Closes a steering servo's gearbox and mounts it to the car. Datum: centre of the servo's bottom face, z up, mm.

- Rests on a 39.6 x 18.6 deck at z 12.8; a 0.6 O-ring lies on the step round it, at z 11.8.
- M2 screws from below at (±18.1, ±7.6), tips at z 17.2, each with a 2 x 0.5 O-ring on the deck.
- Chassis opening 42 x 21; four M4 screws on 49.5 x 10.
- Output at (-11, 0): gear 16.8 diameter to z 18.05; bearing 10 x 2.5 from z 20.85, load 276 N; 6 mm shaft with 0.8 O-ring above; horn spline from z 24.4.
- Motor tower, radius 8.3 at (10.6, 0), to z 19.
- Gears, with top faces to be stopped after 0.1: (8.85, -3.98) z 20.45; (-0.84, 0) 13.26 diameter, z 20.7; (7.12, 1.84) 12.48, z 22.2; (13.42, -3.26) 4.92, z 22.2, but 7.23 up to z 20.3.
- The last three turn on 1.5 pins ending at z 23.1.
- Link pull 113 N at z 26.8. Wet track.
- 1,500 yearly.

This cover is bearing housing, gear stop and mount at once, so it is milled from solid 6061-T6 and black anodised.

The gear chamber has three roofs, at z 20.55, 20.8 and 22.3, each 0.1 mm above the gears it stops. The chamber's side walls go down to 0.9 mm between the screws. The bearing seat and the 1.53 mm hole for the pin at (-0.84, 0) locate the cover. The other two pin holes are 1.55 mm, so that they don't fight these.

A 13 mm collar above the bearing holds the shaft seal in a 7.3 mm seat, which squeezes its cord by 19 %. The skirt stops 0.48 mm above the step and squeezes the case seal by 20 %.

The ears are 1.5 mm thick. With the link pulling across the case, a mounting screw takes about 68 N, which bends the ear's root to about 80 MPa. Their 4.6 mm holes are slotted to the ends.

CAD program (FreeCAD, mm):

```python
"""Top cover."""

import math
import FreeCAD as App
import Part
from FreeCAD import Vector

LENGTH, WIDTH, HEIGHT, CORNER_R = 41, 20, 23.6, 1.5
UPPER_SEAM = 11.8
FIT, LEAD_IN, SMALL_LEAD_IN, EDGE_BREAK = 0.05, 0.3, 0.15, 0.1  # play a side at the spigots, and entry chamfers
OUTPUT = (-11, 0)
SCREW_INSET = 2.4
SCREW_D = 2
SCREW_CORE_D = 1.6
SCREW_X, SCREW_Y = LENGTH / 2 - SCREW_INSET, WIDTH / 2 - SCREW_INSET
SCREWS = [(i * SCREW_X, j * SCREW_Y) for i, j in ((-1, -1), (1, -1), (1, 1), (-1, 1))]
THREAD_TOP, CORE_HOLE_TOP = 17.8, 18.4
CASE_SEAL_GAP = 0.48
SKIRT = UPPER_SEAM + CASE_SEAL_GAP
SCREW_GLAND_D = 3.1
SCREW_GLAND_H = 0.42
DECK, RIM_INSET = 12.8, 0.7
EAR_SPAN, EAR_W, EAR_Z, EAR_T, EAR_R, EAR_BREAK, EAR_BLEND = 55, 19.4, 14.7, 1.5, 1.2, 0.2, 0.5
MOUNT_X, MOUNT_Y, MOUNT_D, MOUNT_SLOT = 49.5, 10, 4.6, 3  # standard-size servo mount
OUTPUT_SHOULDER, MOTOR_SHOULDER, CROWN_CORNER, CROWN_Z = 18.9, 21, 2.3, 22
COLLAR_D, COLLAR_TOP, COLLAR_CHAMFER, COLLAR_BORE_D = 13, 24.9, 0.5, 6.2
CHAMBER_R, LOW_ROOF, MID_ROOF, HIGH_ROOF, WHEEL_ROOM = 8.55, 20.55, 20.8, 22.3, 0.2
CHAMBER_X, WAIST_L, WAIST_W, WAIST_R = -OUTPUT[0], 32, 18.2, 4.5  # the chamber widens between the screws
SEAL_SEAT_D = 7.3
SEAL_SEAT_H = 1
BEARING_D = 10
BEARING_W = 2.5
BEARING_SEAT_D = BEARING_D + 0.01
END_FLOAT = 0.1
OUTER_RING_BORE = 8.9
UPPER_BEARING = 20.85
SEAT_TOP = UPPER_BEARING + BEARING_W + END_FLOAT
RELIEF_H = 0.15
BEARING_ENTRY_D = 11
MESHES = [
    (0.3, 8, 0.35, 21, -0.35),
    (0.3, 8, 0.35, 23, -0.45),
    (0.3, 14, 0.2, 40, -0.2),
    (0.3, 12, 0.2, 41, 0.6),  # shifted in favour of the aluminium wheel
    (0.4, 10, 0.4, 41, -0.5),
]
PINIONS = [dict(module=m, teeth=z, shift=x) for m, z, x, _, _ in MESHES]
WHEELS = [dict(module=m, teeth=z, shift=x) for m, _, _, z, x in MESHES]
PRESSURE_ANGLE = 20
THIRD_PIN_ANGLE, SECOND_PIN_ANGLE = 13, -39
PIN_D = 1.5
PIN_SEAT_TOP = 23.2
PIN_SEATS = {2: (PIN_D + 0.05, HIGH_ROOF), 3: (PIN_D + 0.05, HIGH_ROOF), 4: (PIN_D + 0.03, MID_ROOF)}


def polar(origin, distance, angle):
    return (origin[0] + distance * math.cos(math.radians(angle)), origin[1] + distance * math.sin(math.radians(angle)))


def involute(angle):
    return math.tan(angle) - angle


def centre_distance(module, teeth_1, shift_1, teeth_2, shift_2):
    """Where two shifted gears mesh with no more play than their teeth are thinned by."""
    pressure = working = math.radians(PRESSURE_ANGLE)
    wanted = involute(pressure) + 2 * math.tan(pressure) * (shift_1 + shift_2) / (teeth_1 + teeth_2)
    for _ in range(8):
        working -= (involute(working) - wanted) / math.tan(working) ** 2
    return module * (teeth_1 + teeth_2) / 2 * math.cos(pressure) / math.cos(working)


CENTRES = [centre_distance(*mesh) for mesh in MESHES]
AXES = {4: polar(OUTPUT, CENTRES[4], 0)}
AXES[3] = polar(AXES[4], CENTRES[3], THIRD_PIN_ANGLE)
AXES[2] = polar(AXES[3], CENTRES[2], SECOND_PIN_ANGLE)


def tip_d(gear):
    return gear["module"] * (gear["teeth"] + 2 + 2 * gear["shift"])


MID_ROOMS = [(AXES[4], tip_d(WHEELS[3]) + 3 * WHEEL_ROOM), (OUTPUT, BEARING_ENTRY_D)]
HIGH_ROOMS = [(AXES[3], tip_d(WHEELS[2]) + 4 * WHEEL_ROOM), (AXES[2], tip_d(PINIONS[2]) + 6 * WHEEL_ROOM)]


def block(length, width, z, top):
    """A box centred on the z axis."""
    return Part.makeBox(length, width, top - z, Vector(-length / 2, -width / 2, z))


def rounded_block(length, width, radius, z, top):
    """A centred box with rounded upright edges."""
    box = block(length, width, z, top)
    return box.makeFillet(radius, [e for e in box.Edges if e.BoundBox.ZLength > (top - z) / 2])


def cylinder(centre, diameter, z, top):
    return Part.makeCylinder(diameter / 2, top - z, Vector(*centre, z))


def mouth(centre, diameter, z, size, into=1):
    """The cone that chamfers a hole at height z, which goes up (into=1) or down (into=-1) from there."""
    return Part.makeCone(diameter / 2 + size, diameter / 2, size, Vector(*centre, z), Vector(0, 0, into))


def edges_at(shape, z):
    """The level edges at height z."""
    return [e for e in shape.Edges if e.BoundBox.ZLength < 1e-3 and abs(e.CenterOfMass.z - z) < 1e-4]


def crown_outline(motor_corner, z):
    """Plan of the top cover above its shoulders: round about the output."""
    end, side = LENGTH / 2, WIDTH / 2
    corner = motor_corner or CORNER_R
    a, b = Vector(OUTPUT[0], -side, z), Vector(end - corner, -side, z)
    c, d = Vector(end, corner - side, z), Vector(end, side - corner, z)
    e, f = Vector(end - corner, side, z), Vector(OUTPUT[0], side, z)
    if motor_corner:
        corners = [Part.LineSegment(b, c), Part.LineSegment(d, e)]
    else:
        reach = corner * math.sqrt(0.5)
        corners = [
            Part.Arc(b, Vector(end - corner + reach, corner - side - reach, z), c),
            Part.Arc(d, Vector(end - corner + reach, side - corner + reach, z), e),
        ]
    curves = [
        Part.LineSegment(a, b),
        corners[0],
        Part.LineSegment(c, d),
        corners[1],
        Part.LineSegment(e, f),
        Part.Arc(f, Vector(OUTPUT[0] - side, 0, z), a),
    ]
    return Part.Face(Part.Wire([curve.toShape() for curve in curves]))


def ear_blends():
    """The fillets on top of the ears, which follow the body round its corners."""
    top = EAR_Z + EAR_T
    blends = block(2 * LENGTH, 2 * WIDTH, EAR_Z, top)
    blends = blends.fuse(rounded_block(LENGTH, WIDTH, CORNER_R, top, top + 2 * EAR_BLEND)).removeSplitter()
    foot = [
        e
        for e in edges_at(blends, top)
        if abs(e.CenterOfMass.x) < LENGTH / 2 + 0.1 and abs(e.CenterOfMass.y) < WIDTH / 2 + 0.1
    ]
    return blends.makeFillet(EAR_BLEND, foot).common(block(EAR_SPAN, EAR_W, top, top + EAR_BLEND))


# Ears, each with two holes that are slotted to its end
ears = rounded_block(EAR_SPAN, EAR_W, EAR_R, EAR_Z, EAR_Z + EAR_T)
for i, j in ((-1, -1), (1, -1), (1, 1), (-1, 1)):
    centre = (i * MOUNT_X / 2, j * MOUNT_Y / 2)
    slot = block(EAR_SPAN - MOUNT_X, MOUNT_SLOT, EAR_Z, EAR_Z + EAR_T)
    ears = ears.cut(cylinder(centre, MOUNT_D, EAR_Z, EAR_Z + EAR_T))
    ears = ears.cut(slot.translated(Vector(i * EAR_SPAN / 2, j * MOUNT_Y / 2, 0)))
    ears = ears.cut(mouth(centre, MOUNT_D, EAR_Z, EAR_BREAK))
    ears = ears.cut(mouth(centre, MOUNT_D, EAR_Z + EAR_T, EAR_BREAK, -1))

# Body with the rebate for the deck
body = rounded_block(LENGTH, WIDTH, CORNER_R, SKIRT, OUTPUT_SHOULDER)
body = body.cut(
    rounded_block(LENGTH - 2 * (RIM_INSET - FIT), WIDTH - 2 * (RIM_INSET - FIT), CORNER_R + FIT, SKIRT, DECK)
)
body = body.makeChamfer(EDGE_BREAK, edges_at(body, SKIRT))

# Shoulders and chamfered crown, cut off by the end face
shoulder = crown_outline(0, OUTPUT_SHOULDER).extrude(Vector(0, 0, MOTOR_SHOULDER - OUTPUT_SHOULDER))
crown = crown_outline(CROWN_CORNER, MOTOR_SHOULDER).extrude(Vector(0, 0, HEIGHT - MOTOR_SHOULDER))
crown = crown.makeChamfer(HEIGHT - CROWN_Z, edges_at(crown, HEIGHT))
end_cut = Part.Face(
    Part.makePolygon(
        [
            Vector(-LENGTH / 2, -WIDTH, OUTPUT_SHOULDER),
            Vector(-LENGTH / 2, -WIDTH, CROWN_Z),
            Vector(-LENGTH / 2 + HEIGHT - CROWN_Z, -WIDTH, HEIGHT),
            Vector(-LENGTH, -WIDTH, HEIGHT),
            Vector(-LENGTH, -WIDTH, OUTPUT_SHOULDER),
            Vector(-LENGTH / 2, -WIDTH, OUTPUT_SHOULDER),
        ]
    )
).extrude(Vector(0, 2 * WIDTH, 0))
crown = shoulder.fuse(crown).removeSplitter().cut(end_cut)

# Collar over the bearing and the seal
collar = cylinder(OUTPUT, COLLAR_D, HEIGHT, COLLAR_TOP)
collar = collar.makeChamfer(COLLAR_CHAMFER, edges_at(collar, COLLAR_TOP))

cover = body.fuse(ears).removeSplitter()
for piece in (ear_blends(), crown, collar):
    cover = cover.fuse(piece).removeSplitter()

# Gear chamber in three heights
cuts = [rounded_block(WAIST_L, WAIST_W, WAIST_R, DECK, LOW_ROOF)]
cuts += [cylinder((x, 0), 2 * CHAMBER_R, DECK, LOW_ROOF) for x in (-CHAMBER_X, CHAMBER_X)]
for z, rooms in ((MID_ROOF, MID_ROOMS), (HIGH_ROOF, HIGH_ROOMS)):
    cuts += [cylinder(centre, diameter, LOW_ROOF, z) for centre, diameter in rooms]

# Bearing seat, relief for the inner ring, seal seat and shaft hole
for diameter, top in (
    (BEARING_SEAT_D, SEAT_TOP),
    (OUTER_RING_BORE, SEAT_TOP + RELIEF_H),
    (SEAL_SEAT_D, SEAT_TOP + SEAL_SEAT_H),
    (COLLAR_BORE_D, COLLAR_TOP),
):
    cuts.append(cylinder(OUTPUT, diameter, MID_ROOF, top))
cuts.append(mouth(OUTPUT, BEARING_SEAT_D, MID_ROOF, LEAD_IN))
cuts.append(mouth(OUTPUT, SEAL_SEAT_D, SEAT_TOP + RELIEF_H, SMALL_LEAD_IN))

# Seats of the three long pins, and the M2 threads with the glands of their seals
for n, (diameter, roof) in PIN_SEATS.items():
    cuts.append(cylinder(AXES[n], diameter, roof, PIN_SEAT_TOP))
    cuts.append(mouth(AXES[n], diameter, roof, EDGE_BREAK))
for screw in SCREWS:
    cuts.append(cylinder(screw, SCREW_GLAND_D, DECK, DECK + SCREW_GLAND_H))
    cuts.append(cylinder(screw, SCREW_D, DECK, THREAD_TOP))
    cuts.append(cylinder(screw, SCREW_CORE_D, DECK, CORE_HOLE_TOP))

for tool in cuts:
    cover = cover.cut(tool)

result = cover.removeSplitter()
Part.show(result)
```
